- Job: close the underside of a sealed steering servo, take heat from its circuit board and let the lead out.
- Datum: middle of the underside, z up, +x towards the lead.
- Case above: 59.5 x 29.5, corner radius 1.5, seam at z = 7. Its spigot, 56.6 x 26.6 with corners cut off by 5.2 and the cuts' ends rounded to R4.2, reaches down to z = 5. A 0.8 seal cord lies round the spigot, against the seam.
- M2 threads in the case at (±27.25, ±12.25), 6.2 deep. Nothing may stand out below z = 0 or beyond the case outline.
- Board: underside at z = 3.4, wires and solder below it. A soft pad 20 x 14 x 3, corners R3, centred at x = -11.5, is to be squeezed to 2.3.
- Rubber grommet in the +x wall: neck 11.5 wide, underside at z = 0.55 when free, to be squeezed 0.25 per side and below. Its stepped top closes the gap in the wall behind the seal cord and is squeezed 0.25 against the case; the grommet is bedded in silicone sealant.
- Mud and immersion, IP67.
- 1,500 a year.

The cover has to seal, locate and conduct heat within 7 mm of height. I mill it from 6061-T6, from both sides, and anodise it black.

From the top the rooms step down. A rebate 0.64 wide and 1.1 deep squeezes the 0.8 cord by a fifth. Below it, a pocket 0.05 larger all round than the spigot locates the cover. A ledge at z = 3 stays 0.4 under the board, and the floor at 1.4 leaves 2 mm for wires. The pad gets its own seat at z = 1.1, so 3.4 - 1.1 gives the 2.3 it needs.

The grommet's notch is 11 wide with its floor at 0.8, which gives the 0.25 squeeze.

The screws stand 2.5 from each side, so a 4 mm head bore would leave a 0.5 wall over its full depth. I open each corner with a 5 mm square relief, 1.7 high, and sink the head seat to 2.1. A 2 mm head then stays inside the underside.

The model, in CadQuery:

```python
"""Bottom cover."""

import math
import cadquery as cq

LENGTH = 59.5
WIDTH = 29.5
CORNER_R = 1.5
SEAM_Z = 7
BREAK = 0.2
SCREW_X, SCREW_Y = 27.25, 12.25
CASE_SCREWS = [(sx * SCREW_X, sy * SCREW_Y) for sx in (-1, 1) for sy in (-1, 1)]
M2_CLEAR = 2.2
RELIEF, RELIEF_R, RELIEF_Z = 5, 2.2, 1.7
HEAD_SEAT_D, HEAD_SEAT_Z = 4, 2.1
LIP_L = 56.6
LIP_W = 26.6
LIP_CUT = 5.2
LIP_R = 4.2
LIP_PLAY, REBATE_W, REBATE_H = 0.05, 0.64, 1.1  # the cover squeezes the seal by a fifth
FLOOR_CUT = 5.7
FLOOR_Z, LEDGE_Z, LEDGE_W = 1.4, 3, 0.7
PAD_L = 20
PAD_W = 14
PAD_R = 3
PAD_X = -11.5
PAD_Z = 1.1
PAD_PLAY = 0.2
NOTCH_W, NOTCH_L, NOTCH_Z, NOTCH_R = 11, 5.5, 0.8, 2.1


def lip_outline(grow=0.0, cut=LIP_CUT):
    """The outside of the case's spigot, or larger by grow: a rectangle with its corners cut off, clear of the screws."""
    return (
        cq.Sketch()
        .rect(LIP_L + 2 * grow, LIP_W + 2 * grow)
        .vertices()
        .chamfer(cut + grow * (2 - math.sqrt(2)))
        .reset()
        .vertices()
        .fillet(LIP_R + grow)
        .reset()
    )


def corner_reliefs():
    """Room for the screw heads at the four corners."""
    return (
        cq.Workplane("XY")
        .rarray(LENGTH, WIDTH, 2, 2)
        .rect(2 * RELIEF, 2 * RELIEF)
        .extrude(RELIEF_Z)
        .edges("|Z")
        .fillet(RELIEF_R)
    )


def floor_room():
    """Under the main board, clear of the corner reliefs."""
    return lip_outline(-LEDGE_W, FLOOR_CUT)


def pad_seat():
    return (
        cq.Workplane("XY", origin=(PAD_X, 0, PAD_Z))
        .rect(PAD_L + 2 * PAD_PLAY, PAD_W + 2 * PAD_PLAY)
        .extrude(FLOOR_Z - PAD_Z)
        .edges("|Z")
        .fillet(PAD_R + PAD_PLAY)
    )


def lead_notch():
    """The grommet's seat. It also keys the cover: turned round, the plain end wall stands on the grommet."""
    return (
        cq.Workplane("XY", origin=(LENGTH / 2, 0, NOTCH_Z))
        .rect(2 * NOTCH_L, NOTCH_W)
        .extrude(SEAM_Z - NOTCH_Z)
        .edges("|Z")
        .fillet(NOTCH_R)
    )


cover = (
    cq.Workplane("XY")
    .rect(LENGTH, WIDTH)
    .extrude(SEAM_Z)
    .edges("|Z")
    .fillet(CORNER_R)
    .faces("<Z or >Z")
    .edges()
    .chamfer(BREAK)
    .cut(corner_reliefs())
)

for room, z in ((lip_outline(REBATE_W), SEAM_Z - REBATE_H), (lip_outline(LIP_PLAY), LEDGE_Z), (floor_room(), FLOOR_Z)):
    cover = cover.cut(cq.Workplane("XY", origin=(0, 0, z)).placeSketch(room).extrude(SEAM_Z - z))

seal_edges = cover.faces(">Z").val().innerWires()[0].Edges()
cover = cover.newObject(seal_edges).chamfer(BREAK)  # lead-in of the seal

cover = cover.cut(pad_seat()).cut(lead_notch())

for diameter, height in ((HEAD_SEAT_D, HEAD_SEAT_Z), (M2_CLEAR, SEAM_Z)):
    cover = cover.cut(cq.Workplane("XY").pushPoints(CASE_SCREWS).circle(diameter / 2).extrude(height))

result = cover
```
